This wall closes the radiator side of a carrier's engine pack and joins the floor, roof and cross sills. Measure x forward from the rear sill's centre and z up from the floor's underside.

Two 50 mm square sills pass through at x 0 and 344, z 4 to 54. The floor's underside follows (-119, 78), (-70, 0), (123, 0), (168, -42), (343, -42) and (438, 89). The roof frame's top is at z 658, with a 70 mm chamfer at the rear; the front wall's face is at x 438.

A foam seal, 14 mm wide, presses on your inner face round the radiator. Its outer edge is x -12 to 356, z 134 to 592. All cooling air must come through it. Two M6 screws at x 52 and 292, z 616, steady the radiator, with 130 N each. A grille lies flat on the outside, held by six M8 screws; its holes will follow yours.

Forty a year, outdoors.

One flat sheet can do all this, so I cut it by laser from 4 mm S235 and weld it to floor, front wall, roof frame and sills. Its lower edge hangs 2 mm below the floor, which leaves a ledge for the weld.

The air window is 338 × 428 mm. Its edge lies 15 mm inside the seal's outer edge, so the 14 mm strip rests wholly on metal and no warm air from the engine bay leaks in. The sills pass through 51 mm wide slots.

The grille has to lie flat, which settles the fastenings. The two radiator screws are countersunk, and 4 mm is just enough for an M6 head, which needs 3.4 mm. The six M8 threads are countersunk rivet nuts, flush with the face, since the inside is out of reach once the radiator is in. Two 16 mm holes lie low down between the sills.

CAD program (build123d, mm):

```python
"""Pack side. Its window lies inside the radiator's seal, so all the fan's air comes from outside.

Drawn flat from the carrier's own origin, x forward and y up: the rear sill's centre is at x = -1478 and the floor's underside at y = 406.
The inner face is at z = 0 and the outer one at z = 4.
"""

from build123d import *

BOTH = (-1, 1)  # near side, far side
UP = (0, 0, 1)
DOWN = (0, 0, -1)
AHEAD = (1, 0, 0)
FAR = (0, 1, 0)
CLEAR = {3: 3.4, 4: 4.5, 5: 5.5, 6: 6.6, 8: 9, 10: 11, 12: 13.5, 16: 17.5, 20: 22}
SINK = 2.24  # head of an ISO 10642 screw, in diameters
RIVET_NUT = {6: (9, 12, 13.5, 6.5), 8: (11, 14, 15, 8)}  # countersunk blind rivet nuts: hole, head, length as set, thread
SLIP = 0.5
PACK_X = (-1601, -1040)
PACK_Z = 1068
PACK_T = 4
WALL_X = PACK_X[1]
FLOOR_Z = 406
KEEL_Z = 364
SILL_X = (-1478, -1134)
SILL = 50
SILL_TOP = FLOOR_Z + PACK_T + SILL
GRILLE_SCREWS = [(-1492, 1024), (-1110, 1024), (-1084, 810), (-1170, 526), (-1548, 526), (-1560, 738)]
ENGINE = (sum(SILL_X) / 2, -20, 600)
RADIATOR_SEAL, SEAL_STRIP = (ENGINE[0] - 184, ENGINE[0] + 184, 540, 998), (14, 16.5)  # foam round its window, 22 thick and drawn squeezed
STAYS = [(ENGINE[0] + s * 120, 1022) for s in BOTH]


def at(point, z=UP, x=None):
    """The place at a point whose own Z, and X if given, lie along these directions."""
    return Location(Plane(origin=point, z_dir=z, x_dir=x or (FAR if abs(z[0]) > 0.9 else AHEAD)))


def outline(points, r=0):
    """A polygon with rounded corners; a third number is that corner's own radius."""
    with BuildSketch() as s:
        Polygon(*[p[:2] for p in points], align=None)
        for p in points:
            if radius := p[2] if len(p) > 2 else r:
                fillet(s.vertices().sort_by_distance((p[0], p[1], 0))[0], radius)
    return s.sketch


def oblong(x0, x1, y0, y1, r=0):
    return outline([(x0, y0), (x1, y0), (x1, y1), (x0, y1)], r)


def holes(d, points):
    """Round holes in the open sketch."""
    with Locations(*points):
        Circle(d / 2, mode=Mode.SUBTRACT)


def countersink(d, depth, points):
    with Locations(*points):
        CounterSinkHole(CLEAR[d] / 2, SINK * d / 2, depth, 90)


def nut_seat(d, t, points, axis=UP):
    """Countersunk holes for rivet nuts, through a wall of the open part."""
    with Locations(*[at(p, axis) for p in points]):
        CounterSinkHole(RIVET_NUT[d][0] / 2, RIVET_NUT[d][1] / 2, t, 90)


def plate(section, t, cuts=(), bores=(), seats=(), under=False):
    """A flat plate from z = 0 up: its outline, the sketches cut from it, (diameter, centres) of its round holes, and (thread, centres) of its rivet nuts."""
    with BuildPart() as p:
        with BuildSketch():
            add(section)
            for cut in cuts:
                add(cut, mode=Mode.SUBTRACT)
            for d, points in bores:
                holes(d, points)
        extrude(amount=t)
        for d, points in seats:
            nut_seat(d, t, [(x, y, 0 if under else t) for x, y in points], DOWN if under else UP)
    return p.part


def pack_side(s, windows, screws):
    """Side s, with its air windows and the countersunk screws that lie under its grille."""
    x0 = PACK_X[0]
    edge = outline([(x0, 482), (-1552, FLOOR_Z - 2), (-1357, FLOOR_Z - 2), (-1312, KEEL_Z - 2), (-1134, KEEL_Z - 2), (WALL_X + 2, 494), (WALL_X + 2, PACK_Z), (x0 + 66, PACK_Z), (x0, PACK_Z - 66)], 10)
    half = SILL / 2 + SLIP
    sills = [oblong(x - half, x + half, SILL_TOP - SILL, SILL_TOP + 2 * SLIP, 6) for x in SILL_X]
    with BuildPart() as p:
        add(plate(edge, PACK_T, [*windows, *sills], [(16, [(-1290, 396), (-1230, 396)])], [(8, GRILLE_SCREWS)], s > 0))
        countersink(6, PACK_T, [at((x, z, PACK_T * (s < 0)), (0, 0, -s)) for x, z in screws])
    return p.part


x0, x1, z0, z1 = RADIATOR_SEAL
land = SEAL_STRIP[0] + 1

result = pack_side(-1, [oblong(x0 + land, x1 - land, z0 + land, z1 - land, 12)], STAYS)
```
